Where the power cable enters a servo motor we need a removable cap, 20,000 a year. It seals the opening and anchors the cable.

Datum: midway between two M2.5 threads in the motor's flat side, at y = ±13.5. x runs along the motor, z away from it. The flat is 35 mm wide and starts at x = -14.3. A 1 mm gasket on it should end up 0.8 thick.

Underneath are a plug in a window at (-7, -2), 4.4 mm long in x and standing 1 mm proud, which must not back out, and an earth screw at (-8.2, 11.2), 4 mm high.

The cable is 6.5 mm thick and leaves toward +x, its centre 5 mm off the flat. A hexagonal sleeve on it, 8 mm across flats, 8.8 across its rounded corners and 4 long, passes on a 100 N pull and any twist. A rubber grommet seals it farther out.

Stay within 16 mm of the flat. The motor's side reaches 95 °C.

The shape is a hollow box with ribs, close to live terminals at 95 °C: an injection moulding in flame-rated PBT-GF30, with mostly 1.8 mm walls. It stands 13 mm off the motor with its gasket. Over the sleeve and the grommet the roof is 3.2 to 3.5 mm thick, and may show sink marks.

Two ribs enclose a pocket for the sleeve, 8.2 mm wide, so two flats stop it turning. The 1.4 mm rib toward the outlet takes the pull. Beyond it a pocket 9.6 mm wide and 4 long squeezes the grommet round the cable. All pockets open toward the motor, so the tool needs no slides and the cap drops over a cable already in place.

A thin rib ends 0.3 mm behind the plug and overlaps it by 0.9, so it can't work loose.

The screws sit in side recesses on a 2.4 mm floor. Feet beneath them reach 0.8 mm past the rim and stand on the motor itself. They set the gasket's squeeze and keep the clamping force off the rubber.

The part in build123d (millimetres):

```python
"""Power cap. z = 0 is its rim, 0.8 above the motor's flat; x and y are measured from midway between the screws."""

import math
from build123d import *

BODY = 60
WINDOW_Y = -2
WINDOW_UP = 7.3
MOULD_PLAY = 0.1
STATOR_SOCKET, STATOR_SOCKET_X, STATOR_PLUG_L = (6.6, 13.2, 4.4), -25.5, 5.5  # its mouth, and the plug's length outside it
MOULD_DRAFT = 0.75
GASKET_SET = 0.8
CAP_UP, CAP_REAR, CAP_FRONT, CAP_H, CAP_SHOULDER, CAP_BEVEL = 14.3, 14.3, 13.2, 12.2, 5.6, 3.3
CAP_W, CAP_TOP_W, CAP_WALL = 35, 24, 1.8
CAP_DRAFT, CAP_FRONT_DRAFT, CAP_R = 2, 4, 0.8
CAP_SCREW_Y = 13.5
CAP_HOLE = 2.9
CAP_RECESS_W, CAP_FLOOR, CAP_FOOT_W = 6.4, 2.4, 4.6
CABLE_UP = 5  # the power cable's centre, off the housing
BLOCK_W = 9.6
BLOCK_T = 4
BLOCK_AT = 9
BLOCK_RIB = 1.4
CRIMP_AF = 8
CRIMP_D = 8.8
CRIMP_L = 4
PLUG_STOP_T, PLUG_STOP_LAP = 1.2, 0.9  # a rib behind the stator's plug
CABLE_D = 6.5


def lean(depth, angle):
    return depth * math.tan(math.radians(angle))


def outline(corners, plane=Plane.XY):
    """A face through corners (x, y), or (x, y, radius) where they are rounded."""
    with BuildSketch() as sketch:
        Polygon(*[c[:2] for c in corners], align=None)
        for radius in sorted({c[2] for c in corners if len(c) > 2}):
            spots = [c[:2] for c in corners if c[2:] == (radius,)]
            fillet([v for v in sketch.vertices() if any(math.dist((v.X, v.Y), p) < 1e-5 for p in spots)], radius)
    face = sketch.sketch.face()
    return plane * (face if face.normal_at().Z > 0 else -face)


CAP_SCREWS = [(0, side * CAP_SCREW_Y) for side in (-1, 1)]
CAP_CABLE = CABLE_UP - GASKET_SET
HOLDER_AT = BLOCK_AT - BLOCK_T / 2 - BLOCK_RIB  # the rib between crimped sleeve and grommet begins here
CRIMP_ROOM = (CRIMP_L + 0.2, CRIMP_AF + 0.2)  # the sleeve's pocket, whose sides lie on two of its flats
CRIMP_AT = HOLDER_AT - CRIMP_ROOM[0] / 2


def cap_body(wall):
    """The outer shape, or with a wall the hollow."""
    half, top, high = CAP_W / 2 - wall, CAP_TOP_W / 2 - wall / 2, CAP_H - wall
    rear, front, shoulder = wall - CAP_REAR, CAP_FRONT - wall, CAP_SHOULDER - wall / 3
    side = half - lean(shoulder, CAP_DRAFT)
    with BuildPart() as body:
        extrude(outline([(-half, 0), (half, 0), (side, shoulder), (top, high), (-top, high), (-side, shoulder)], Plane.YZ), CAP_W, both=True)
        extrude(outline([(rear, 0), (front, 0), (front - lean(high, CAP_FRONT_DRAFT), high), (rear + CAP_BEVEL - wall / 4, high),
                         (rear + lean(shoulder, CAP_DRAFT), shoulder)], Plane.XZ), CAP_W, both=True, mode=Mode.INTERSECT)
        fillet([e for e in body.edges() if e.center().Z > 0.1], CAP_R)
    return body.part


def side_slots(width, plane=Plane.XY):
    """From each cap screw out to the side."""
    with BuildSketch(plane) as sketch:
        with Locations(*[(x, y + math.copysign(CAP_RECESS_W / 2, y)) for x, y in CAP_SCREWS]):
            SlotCenterToCenter(CAP_RECESS_W, width, rotation=90)
    return sketch.sketch


def arch(width, x, spread):
    """Round over the power cable, and spreading down past the rim."""
    with BuildSketch(Plane.YZ.offset(x)) as sketch:
        with Locations((0, CAP_CABLE)):
            Circle(width / 2)
        Polygon((-width / 2 - spread, -1), (width / 2 + spread, -1), (width / 2, CAP_CABLE), (-width / 2, CAP_CABLE), align=None)
    return sketch.sketch


def cap_skin():
    with BuildPart() as skin:
        add(cap_body(0))
        extrude(side_slots(CAP_RECESS_W + 0.2, Plane.XY.offset(CAP_H)), CAP_FLOOR - CAP_H, taper=CAP_DRAFT / 2, mode=Mode.SUBTRACT)
    return skin.part


spread = lean(CAP_CABLE + 1, CAP_DRAFT)
rear_rib, stop_end = HOLDER_AT - CRIMP_ROOM[0] - BLOCK_RIB, WINDOW_UP - CAP_UP - STATOR_SOCKET[2] / 2 + PLUG_STOP_LAP
stop_z = -BODY / 2 - GASKET_SET - STATOR_SOCKET_X + STATOR_PLUG_L + 0.3
with BuildPart() as hollow:
    add(cap_body(CAP_WALL))
    extrude(side_slots(CAP_RECESS_W + 2 * CAP_WALL, Plane.XY.offset(CAP_H)), -CAP_H, taper=CAP_DRAFT / 2, mode=Mode.SUBTRACT)
    for start, width in ((HOLDER_AT, BLOCK_W + 2 * CAP_WALL), (rear_rib, CRIMP_ROOM[1] + 2 * CAP_WALL)):
        with BuildSketch(Plane.XY.offset(CAP_H)):
            with Locations((start - lean(CAP_H, MOULD_DRAFT), 0)):
                Rectangle(CAP_FRONT, width, align=(Align.MIN, Align.CENTER))
        extrude(amount=-CAP_H, taper=MOULD_DRAFT, mode=Mode.SUBTRACT)
    with BuildSketch(Plane.XY.offset(CAP_H)):
        with Locations((stop_end + lean(CAP_H, MOULD_DRAFT), WINDOW_Y)):
            Rectangle(CAP_REAR, PLUG_STOP_T + 2 * lean(CAP_H, MOULD_DRAFT), align=(Align.MAX, Align.CENTER))
    extrude(amount=stop_z - CAP_H, taper=MOULD_DRAFT, mode=Mode.SUBTRACT)
with BuildPart() as crimp_pocket:
    with BuildSketch(Plane.XY.offset(CAP_CABLE + CRIMP_D / 2 + MOULD_PLAY)):
        with Locations((CRIMP_AT, 0)):
            Rectangle(*[size - MOULD_PLAY for size in CRIMP_ROOM])
    extrude(amount=-CAP_H, taper=-MOULD_DRAFT)
with BuildPart() as pocket:
    extrude(arch(BLOCK_W, BLOCK_AT, spread), BLOCK_T, both=True)
    with BuildSketch():
        with Locations((BLOCK_AT, 0)):
            Rectangle(BLOCK_T + 2 * lean(CAP_CABLE, MOULD_DRAFT), CAP_W)
    extrude(amount=CAP_H, taper=MOULD_DRAFT, mode=Mode.INTERSECT)
with BuildPart() as feet:  # they stand on the housing and set the gasket's squeeze
    extrude(side_slots(CAP_FOOT_W), -GASKET_SET)
    Box(CAP_W, CAP_W - 1, CAP_W, mode=Mode.INTERSECT)
with BuildPart() as cap:
    add(cap_skin())
    add([hollow.part, pocket.part, crimp_pocket.part], mode=Mode.SUBTRACT)
    extrude(arch(CABLE_D + 0.3, rear_rib - 1, spread), CAP_FRONT + CAP_REAR, mode=Mode.SUBTRACT)
    add(feet.part)
    with Locations(*CAP_SCREWS):
        Hole(CAP_HOLE / 2)

result = cap.part
```
